The steel box of a pole-mounted breaker is open below and shut by a screwed cover. Along each long side, something must hold the cover's screws and give its foam gasket a flat seat. We need 1,200 of these a year.

- It lies against the inside of the box's skirt, with its underside 6 mm above the skirt's lower edge, and spans the 892 mm between the end walls.
- Seven M6 × 10 screws, with O-rings under their heads, come from below, one in the middle and the rest at 140 mm pitch, 8 mm from the skirt.
- The cover is 2 mm thick. Spacer rings 9 mm across, round the screws, hold it 2 mm off the seat, and the foam must seal on both sides of them.
- Wiring runs just above, so no screw may stick out.
- The box is welded mild steel, powder-coated afterwards, and must reach IP54 outdoors from −40 to +40 °C.

A flat bar of S235, 16 × 6 mm, is enough here: sawn to 892 mm, drilled and tapped. It welds readily to the mild steel box and is coated with it, its threads plugged against the powder.

The thickness follows from the screws. Of their 10 mm, the cover and the gap take 4 mm, and the remaining 6 mm is exactly the bar. The thread is used over its whole length, six turns at 1 mm pitch, and the tip ends flush with the top, where it can't chafe a wire.

The width follows from the gasket. With the screws on the bar's middle line, 8 mm from the skirt, 3.5 mm of seat remains on each side of the 9 mm rings; the foam seals on it up to 1 mm from the skirt and the end walls. The joints between the bar and these walls lie outside the foam, so an unbroken weld on the bar's top, along the skirt and across both ends, must close them; a weld below would spoil the seat.

The holes are threaded right through, so that no loose nuts have to be held inside a closed box. The O-rings under the screws' heads keep water from following the threads in.

The part in CadQuery (millimetres):

```python
"""Long rim."""

import cadquery as cq

BOX_L = 900
END_T = 4
INNER_X = BOX_L / 2 - END_T
RIM_W = 16
RIM_T = 6
RIM_SCREWS = [140 * k for k in range(-3, 4)]

result = (
    cq.Workplane("XY")
    .rect(2 * INNER_X, RIM_W)
    .extrude(RIM_T)
    .pushPoints([(x, 0) for x in RIM_SCREWS])
    .circle(6 / 2)  # M6
    .cutThruAll()
)
```
